Two windings of a transformer phase have to be joined in series, near the foot of the coil. This piece makes the joint.

Heights are from the coil's foot. One conductor comes up and ends at 58 mm; the other comes down in line with it and ends at 60 mm. Both are bare copper, 3 mm thick: the lower is one strip 12.5 mm wide, the upper a pair of 6.5 mm strips side by side. Their front faces lie in one plane, and they are straight for 37 mm from their tips. In front there is 79 mm of free space, and then the earthed tank wall. The coil's paper is about 100 mm behind, so a torch may be used with care.

The joint carries 104 A all its life and 1.4 kA for 2 s in a fault, in hot oil where nobody can retighten anything. The windings must stand a 200 kV impulse to earth. 360 a year.

Nothing can be retightened, so the joint is brazed and the link needs no holes. It is a plain strip laid across the front of both conductors.

At 62 mm long it bridges the 2 mm gap and laps each conductor by 30 mm, within their straight part. The lower lap is 12.5 × 30 = 375 mm² and the upper 2 × 6.5 × 30 = 390 mm², each ten times its conductor's section, so a partly filled joint still carries the current. The filler must reach both strips of the pair.

It is 20 mm wide, which leaves a ledge of at least 3.5 mm on either side for the filler to run along. With 4 mm of thickness the section is 80 mm², and 104 A gives 1.3 A/mm². It runs cooler than the conductors it joins.

Copper flat bar comes in this section, so each link is a single saw cut.

The cut alone is not enough. With sharp edges the link would stand bare, 75 mm from the earthed tank wall, where a burr could start a flashover. So its front edges and four corners are rounded to 1 mm before it is fitted. The back is only deburred, because rounding it would take 1 mm off each lap. After brazing, the link and the bare conductors are wrapped in crepe paper, 3 mm thick, which leaves 72 mm of oil in front of the link. The paper is dried with the coil.

CAD program (FreeCAD, mm):

```python
"""Tap link. Joins the HV winding's lower end to the start of the tap winding.

The origin is the link's middle, 59 mm above the coil's foot; y points up, and z to the front.
"""

import FreeCAD as App
import Part
from FreeCAD import Vector

TAP_COIL_IN = 100
HV_COIL_IN = 8
LEAD_D = 10
RISER_W = 20
END_L = 45
END_LAP = 30
FLAT_T = 0.4 * LEAD_D
EDGE_R = 1  # on the front edges and the four corners; the back is only deburred, and keeps its full laps

length = TAP_COIL_IN - HV_COIL_IN - 2 * (END_L - END_LAP)

bar = Part.makeBox(RISER_W, length, FLAT_T, Vector(-RISER_W / 2, -length / 2, -FLAT_T / 2))
result = bar.makeFillet(EDGE_R, [edge for edge in bar.Edges if edge.BoundBox.ZMax > 0])  # without its crepe paper
Part.show(result)
```
